A coloured light band runs round the top of a warehouse robot, so that people see it coming. At each front corner, a flexible lamp needs a cover that glows evenly.

- Outline of the robot: sides 590 mm apart, corners of 70 mm radius, front bowed to about 1,349 mm radius.
- Opaque strips, their outer faces 5 mm inside that outline, continue the band. The side strip ends 254 mm ahead of the plan's middle, the front strip about 147 mm from the centre line.
- Below is a flat steel ledge, onto which the cover is glued; 16 mm above the ledge is the underside of the deck's rim, which must not press on the cover.
- The lamp's front is 12 mm inside the outline.
- The light is cyan.
- Left and right corners are mirror images. 1,000 covers a year serve both.

Since the cover bends in plan only, it can be cut flat from sheet and bent hot over a form. At this volume that avoids a long moulding tool. Cyan diffusing acrylic gives the colour and spreads the light in one material.

The sheet is 3 mm thick, with its outer face 5 mm inside the outline, flush with the neighbouring strips. That leaves 4 mm in front of the lamp, so single light points blur.

It follows the side for about 58 mm, turns the corner at a 65 mm outer radius and runs on along the bow, about 238 mm in all. Acrylic sheet can shrink by 2% or more when first heated, about 5 mm on this length, so the blank is cut some 15 mm too long and its ends are trimmed after bending. A 0.5 mm gap at each end then allows for trimming and bending errors.

The height is 14.5 mm, which leaves 1.5 mm under the deck. The section is the same top and bottom, so a cover turned upside down fits the other corner, and one part serves both.

The part in CadQuery (millimetres):

```python
"""Front lens, drawn at the right front corner. x = y = 0 is the middle of the robot's plan, and its front points to -x; z = 0 is the lens's mid height, 7.25 above the ledge."""

from math import cos, degrees, radians, sin
import cadquery as cq

LENGTH = 804
WIDTH = 590
END, SIDE = LENGTH / 2, WIDTH / 2
CORNER_R = 70
BOW_ANGLE = 10
BOW_FLAT = 3  # a short flat between the bow and each corner
BOW_R = (SIDE - BOW_FLAT * cos(radians(BOW_ANGLE)) - CORNER_R * (1 - sin(radians(BOW_ANGLE)))) / sin(radians(BOW_ANGLE))
SIDE_FRONT = -END + BOW_R * (1 - cos(radians(BOW_ANGLE))) + BOW_FLAT * sin(radians(BOW_ANGLE)) + CORNER_R * cos(radians(BOW_ANGLE))
LEDGE_Z = 280
RIM_Z = 296
BAND_INSET, LENS_T, BAND_GAP, DECK_GAP = 5, 3, 0.5, 1.5
BAND_H = RIM_Z - LEDGE_Z - DECK_GAP  # DECK_GAP stays free under the deck's rim
BAND_X, BAND_Y = (-254, 271), 148
LENS_BOW = degrees((BAND_Y + BAND_GAP) / BOW_R)


def corner(angle, inset):
    """A point on the corner's arc, inset from the outline; the angle is from -x towards +y."""
    r, a = CORNER_R - inset, radians(angle)
    return SIDE_FRONT - r * cos(a), SIDE - CORNER_R + r * sin(a)


def bow(angle, inset):
    """A point on the front's bow, inset from the outline; the angle is from -x towards +y."""
    r, a = BOW_R - inset, radians(angle)
    return -END + BOW_R - r * cos(a), r * sin(a)


x = BAND_X[0] - BAND_GAP
outer, inner = BAND_INSET, BAND_INSET + LENS_T
corner_mid = (90 + BOW_ANGLE) / 2
bow_mid = (BOW_ANGLE + LENS_BOW) / 2

result = (
    cq.Workplane("XY")
    .moveTo(x, SIDE - outer)
    .lineTo(*corner(90, outer))
    .threePointArc(corner(corner_mid, outer), corner(BOW_ANGLE, outer))
    .lineTo(*bow(BOW_ANGLE, outer))
    .threePointArc(bow(bow_mid, outer), bow(LENS_BOW, outer))
    .lineTo(*bow(LENS_BOW, inner))
    .threePointArc(bow(bow_mid, inner), bow(BOW_ANGLE, inner))
    .lineTo(*corner(BOW_ANGLE, inner))
    .threePointArc(corner(corner_mid, inner), corner(90, inner))
    .lineTo(x, SIDE - inner)
    .close()
    .extrude(BAND_H / 2, both=True)
)
```
